- One of two feet under a round load seat on a carrier's deck.
- Datum: the seat's centre on the deck's top; x across, y to the rear.
- Deck: 10 mm aluminium with M8 threads at x ±220, y ±100, its edge at x ±253. Cross walls carry it from below at y -243 and y 133.
- On top stands a steel hoop, 650 outside, 3 mm wall, welded on. It needs support at four places.
- The screws are reached from above, inside the hoop.
- Load: 300 kg on a 12 kg seat, shared by the four places.
- Hands touch it; nothing may reach beyond a 660 mm circle.
- 300 a year.

Each crossing of hoop and bar carries 312 × 9.81 / 4 = 765 N. The rear ones lie 104 mm behind the rear cross wall, so the bar has to reach over that wall like a bracket.

A flat of S235, 40 × 10, does so even without help from the deck. The moment is 80 N m at the wall and about 73 at the nearby screw hole, where 30 mm of width remain: 73,000 / (30 × 10² / 6) ≈ 145 MPa, against 235.

Its ends and outer corners follow the 650 circle, so the bar ends flush with the hoop and leaves no corner to catch a leg. Forty millimetres of width give the hoop a slanting crossing long enough to weld.

The two holes are 10 mm for M8 screws, since the seat is welded and its bars may end up a little off pitch. The outline is laser-cut and its edges are broken on the mill before coating.

The part in build123d (millimetres):

```python
"""Pallet bar. Lies along the deck's edge, and is screwed to it.

Drawn as the bar at x = 220: x = 0 here is its own middle, while y and z start at the seat's datum. Turned half round, it is the other one.
"""

from build123d import *

CLEAR = {3: 3.4, 4: 4.5, 5: 5.5, 6: 6.6, 8: 9}
PALLET_D = 650
PALLET_BAR = (40, 10)
PALLET_BAR_X, PALLET_SCREW_Y = 220, 100
CUT = Mode.SUBTRACT


def holes(points, d):
    """Round holes in the sketch at hand."""
    with Locations(*points):
        Circle(d / 2, mode=CUT)


with BuildPart() as part:
    with BuildSketch():
        Rectangle(PALLET_BAR[0], PALLET_D)
        with Locations((-PALLET_BAR_X, 0)):
            Circle(PALLET_D / 2, mode=Mode.INTERSECT)
        holes([(0, -PALLET_SCREW_Y), (0, PALLET_SCREW_Y)], CLEAR[8] + 1)
    extrude(amount=PALLET_BAR[1])

result = part.part
```
